In the turntable drive of a rover's arm, this casing joins a crossed roller bearing to the drive's end plate and backs 31 hardened pins, on which two lobed discs roll. Measured down from the bearing's lower face, the 95 mm end plate lies at 27 mm, and the pins, 3 mm thick on a 62 mm circle, stand up from it to 10.7 mm; an output flange of 58 mm turns between 10 mm and the bearing, whose outer ring is 95 mm across and whose turning part is 66 mm. Four M4 screws, evenly spaced on an 83 mm circle with one pin midway between two of them, clamp plate, casing and bearing together, the torque reaches 50 N m, the pins must be concentric with the bearing, and one is made a year.

Screw force passes through this piece for life, and plastic would creep under it, so it is 6061 aluminium. For one a year it is milled from plate.

Concentricity decides the shape. A lip 3 mm deep, bored to 95.04 mm, fits over the bearing's outer ring, and it is cut in the same clamping as the 31 grooves for the pins. The grooves are 3.04 mm holes that break into a 62.6 mm bore, so each pin is backed from outside and free toward the discs. At 31 mm radius, 50 N m makes 1,610 N in all, shared by many pins, with 5 mm of wall behind them.

Above the pins the bore widens to 68 mm, clear of the bearing's turning part. Below a 5 mm flange at the bearing the outside shrinks to 75 mm, with four ribs of 11 mm round the screws, which saves weight. This outside is milled from below.

The part in FreeCAD (millimetres):

```python
"""Cycloid ring. z is the height above the ground; the bearing's lower face lies at SLEW_Z = 349."""

import math
import FreeCAD as App
import Part
from FreeCAD import Vector

RUN = 0.04  # play, added to the bores for the bearing and the pins
CLEAR = {3: 3.4, 4: 4.5, 5: 5.5, 6: 6.6, 8: 8.5, 10: 10.5}  # bolt holes
PLATFORM_Z = 364
SLEW_D = 95
SLEW_W = 15
SLEW_OUTER_R = 41.5
SLEW_RACE = 66
SLEW_Z = PLATFORM_Z - SLEW_W
CYCLOID_PINS = 31
CYCLOID_R = 31
CYCLOID_PIN = 3
CYCLOID_PLATE_Z = (314, 322)
CYCLOID_WALL_D, CYCLOID_RIB, CYCLOID_FLANGE_T, CYCLOID_LIP = 75, 11, 5, 3  # the lip centres the ring on the slewing bearing
OUTPUT_FLANGE_Z = 339
Z = Vector(0, 0, 1)


def ring(shape, count, start=0):
    """Copies of a shape, spread evenly around the z axis."""
    return [shape.rotated(Vector(0, 0, 0), Z, start + 360 * n / count) for n in range(count)]


def barrel(d, span, x=0):
    return Part.makeCylinder(d / 2, span[1] - span[0], Vector(x, 0, span[0]))


CYCLOID_BORE = 2 * CYCLOID_R + 0.6


def cycloid_ring_outline(z):
    """The round wall with four bolt ribs, their inner corners rounded."""
    wall, half, fillet = CYCLOID_WALL_D / 2, CYCLOID_RIB / 2, 4
    # centre of the fillet between the wall and a rib that points along x
    v = half + fillet
    u = math.sqrt((wall + fillet) ** 2 - v ** 2)
    centre = Vector(u, -v, 0)
    to_wall = centre * (-1 / (wall + fillet))
    middle = to_wall + Vector(0, 1, 0)
    middle.normalize()
    on_wall = centre + to_wall * fillet
    on_fillet = centre + middle * fillet

    edges = []
    for angle in (45, 135, 225, 315):

        def at(x, y, turn=angle):
            return App.Rotation(Z, turn).multVec(Vector(x, y, 0)) + Vector(0, 0, z)

        edges += [
            Part.Arc(at(on_wall.x, on_wall.y), at(on_fillet.x, on_fillet.y), at(u, -half)).toShape(),
            Part.LineSegment(at(u, -half), at(SLEW_OUTER_R, -half)).toShape(),
            Part.Arc(at(SLEW_OUTER_R, -half), at(SLEW_OUTER_R + half, 0), at(SLEW_OUTER_R, half)).toShape(),
            Part.LineSegment(at(SLEW_OUTER_R, half), at(u, half)).toShape(),
            Part.Arc(at(u, half), at(on_fillet.x, -on_fillet.y), at(on_wall.x, -on_wall.y)).toShape(),
            Part.Arc(
                at(on_wall.x, -on_wall.y),
                at(wall, 0, angle + 45),
                at(on_wall.x, on_wall.y, angle + 90),
            ).toShape(),
        ]
    return Part.Face(Part.Wire(edges))


low, top = CYCLOID_PLATE_Z[1], SLEW_Z + CYCLOID_LIP
casing = cycloid_ring_outline(low).extrude(Vector(0, 0, SLEW_Z - CYCLOID_FLANGE_T - low))
casing = casing.fuse(barrel(SLEW_D + 2 * CYCLOID_LIP, (SLEW_Z - CYCLOID_FLANGE_T, top)))
casing = casing.cut(barrel(SLEW_D + RUN, (SLEW_Z, top)))
casing = casing.cut(barrel(SLEW_RACE + 2, (OUTPUT_FLANGE_Z, SLEW_Z)))
casing = casing.cut(barrel(CYCLOID_BORE, (low, OUTPUT_FLANGE_Z)))
# drawn at -x and turned by 180, so that the seams of the pin bores fall in the open middle
casing = casing.cut(ring(barrel(CYCLOID_PIN + RUN, (low, OUTPUT_FLANGE_Z), -CYCLOID_R), CYCLOID_PINS, 180))
casing = casing.cut(ring(barrel(CLEAR[4], (low, top), SLEW_OUTER_R), 4, 45))

result = casing.removeSplitter()
Part.show(result)
```
